- Holds the battery of a robot cleaner in its bay from below. A repair shop takes it off to change the pack.
- Datum: centre of the bay's mouth, level with the robot's underside; x forward, y left, z up.
- The mouth is 39 mm (x) by 137.6 mm (y), with 2 mm corner radii.
- The pack is 37.4 by 136 mm, lies level with the underside, and has long lower edges rounded to 9.3 mm.
- Two bosses for 2.9 mm screws stand at x −9.7, y ±76.
- Nothing but screw heads may reach lower than z −2.5, or it catches on carpet.
- Load: the 0.4 kg pack, three times over for a jolt, so 12 N.
- 60,000 a year.

The frame is a shallow tray lid: a plate that covers the mouth, held by two screws. ABS is stiff enough, and the piece draws straight out of a two-part mould.

The plate is 2 mm thick, which leaves 0.5 mm of the allowed depth. It overlaps the mouth by 2 mm all round. A tongue 9 mm wide at each end carries a 3.2 mm screw hole out to its boss.

The screws place the plate, since their holes leave it only 0.15 mm of play each way. Until they are in, two ribs guide it: 120 mm long and 2.5 mm high, they stand just inside the bay's long walls with 0.3 mm of play. They rise into the space beneath the pack's rounded edges and so take nothing from its room.

The ribs also stiffen the plate. The screws stand 9.7 mm off the pack's middle, so the plate's near edge pries against the base and they carry about 22 N, not 12. Spread between screws 152 mm apart, that gives a bending moment of at most 22 × 152 / 8 = 418 N mm, or about 21 MPa at the ribs' edges, which ABS bears in a jolt.

The model, in CadQuery:

```python
"""Battery frame. The origin is on the floor under the robot's middle; the centre of the bay's mouth lies at x -109.3, z 11.5."""

import cadquery as cq

CLEAR = 3.2
FLOOR_Z = 11.5
BATTERY_X = -109.3
BATTERY_SIZE = (37.4, 136, 37.4)
BATTERY_SCREW = (-119, 76)

BATTERY_BAY = [size + 2 * 0.8 for size in BATTERY_SIZE[:2]]
BATTERY_SCREWS = [(BATTERY_SCREW[0], s * BATTERY_SCREW[1]) for s in (1, -1)]

plate = (
    cq.Workplane("XY", origin=(BATTERY_X, 0, FLOOR_Z - 2))
    .rect(BATTERY_BAY[0] + 4, BATTERY_BAY[1] + 4)
    .extrude(2)
    .edges("|Z")
    .fillet(4)
)

ears = (
    cq.Workplane("XY", origin=(0, 0, FLOOR_Z - 2))
    .pushPoints([(BATTERY_SCREW[0], 0)])
    .slot2D(2 * BATTERY_SCREW[1] + 9, 9, 90)
    .pushPoints(BATTERY_SCREWS)
    .circle(CLEAR / 2)
    .extrude(2)
)

# guide it into the bay until the screws are in
rib_outlines = cq.Sketch().rarray(37, 1, 2, 1).rect(1.4, 120).reset().vertices().fillet(0.4)
ribs = (
    cq.Workplane("XY", origin=(BATTERY_X, 0, FLOOR_Z))
    .placeSketch(rib_outlines)
    .extrude(2.5, taper=2)
)

result = plate.union(ears).union(ribs)
```
